- Pulls the moving end of a cable chain along with a gantry's bridge.
- Datum: the beam's end face, at the level of the chain's seat.
- The beam has two M8 threads in that face, 40 mm apart along the travel and 85 mm above the datum.
- The chain's end piece is 75 mm wide and sits flat on top of the bracket, centred 68 mm out from the beam. Its two M6 screws stand 15 and 37 mm along the travel from the first M8, and go in from above.
- A cover plate on the beam ends 31 mm before the first M8.
- Load: about 4 kg of chain and cable, braked at up to 35 m/s², and 30 N resting on the seat.
- Damp air. 20 a year.

The seat lies below and outside the beam, so one right-angle bend joins the two faces: an upright against the beam and a shelf under the chain.

Braking gives 4 × 35 = 140 N at 68 mm, or 9.5 N m, which the two M8 screws take as about 240 N each. The 85 mm drop from the screws to the seat adds about 300 N each in shear. The resting weight bends the 85 mm wide corner with 2 N m, or 4 MPa. Strength would allow thinner sheet, but at 6 mm the chain's M6 screws find six full threads in the plate itself, so no nuts are needed underneath.

It is laser-cut from S235, bent once to a 6 mm inside radius, tapped and painted. The upright starts 30 mm before the first M8, leaving 1 mm to the cover plate. The shelf reaches 110 mm out, past the far side of the chain, and widens to 92 mm under it.

The part in CadQuery (millimetres):

```python
"""X tow bracket. Its origin lies in the plane of the beam's end face, level with the chain's seat and 370 mm before the first M8; x runs along the travel."""

import cadquery as cq

CLEAR = {3: 3.4, 4: 4.5, 5: 5.5, 6: 6.6, 8: 9}
TANK_W = 1800
RIM_Z = 1000
PAD_T = 12
LEVEL_GAP = 3
LEVEL_T = 20
WIDE = dict(height=104)
WIDE["table"] = WIDE["height"] + 3  # the top of the saddle's wings
X_Z = RIM_Z + PAD_T + LEVEL_GAP + LEVEL_T
BEAM_CELL, BEAM_CELLS, SHELF_CELL = 40, 5, 30
PLATE_T = 12
BEAM_X, BEAM_L, BEAM_Z = 330, 1950, X_Z + WIDE["table"] + PLATE_T
BEAM_END = (TANK_W - BEAM_L) / 2
BEAM_SLOTS = [BEAM_X + BEAM_CELL * (k - 2) for k in range(BEAM_CELLS)]
CHAIN = dict(screws=(10, 32))
X_SHELF_Y = -143
X_SHELF_Z = 830
X_CHAIN = dict(end=375, rise=229)
X_CHAIN_Y = X_SHELF_Y
TOW_T, TOW_R = 6, 6
X_TOW = dict(x=(340, 425), top=1206, shelf=(340, 432), reach=-185, flare=(-25, -35))
X_TOW_Z = X_SHELF_Z + SHELF_CELL + X_CHAIN["rise"]

BEAM_END_SCREWS = BEAM_SLOTS[:2] + BEAM_SLOTS[3:]

t, r, reach = TOW_T, TOW_R, X_TOW["reach"] - BEAM_END
x0, x1 = X_TOW["x"]
middle = (x0 + x1) / 2

wall = cq.Workplane("XY", origin=(x0, -t, -t)).box(x1 - x0, t, X_TOW["top"] - X_TOW_Z + t, centered=False)
shelf = (
    cq.Workplane("XY", origin=(0, 0, -t))
    .polyline([(x0, 0), (x0, reach), (X_TOW["shelf"][1], reach), (X_TOW["shelf"][1], X_TOW["flare"][1]), (x1, X_TOW["flare"][0]), (x1, 0)])
    .close()
    .extrude(t)
)

# the bend, inside and outside
bracket = (
    wall.union(shelf)
    .edges(cq.selectors.NearestToPointSelector((middle, -t, 0)))
    .fillet(r)
    .edges(cq.selectors.NearestToPointSelector((middle, 0, -t)))
    .fillet(r + t)
)

# clearance holes for the M8 screws into the beam's end
beam_holes = (
    cq.Workplane("XZ")
    .pushPoints([(x, BEAM_Z + BEAM_CELL / 2 - X_TOW_Z) for x in BEAM_END_SCREWS[2:]])
    .circle(CLEAR[8] / 2)
    .extrude(t)
)

# M6 threads for the chain's end
chain_holes = (
    cq.Workplane("XY")
    .pushPoints([(X_CHAIN["end"] + x, X_CHAIN_Y - BEAM_END) for x in CHAIN["screws"]])
    .circle(6 / 2)
    .extrude(-t)
)

result = bracket.cut(beam_holes).cut(chain_holes)
```
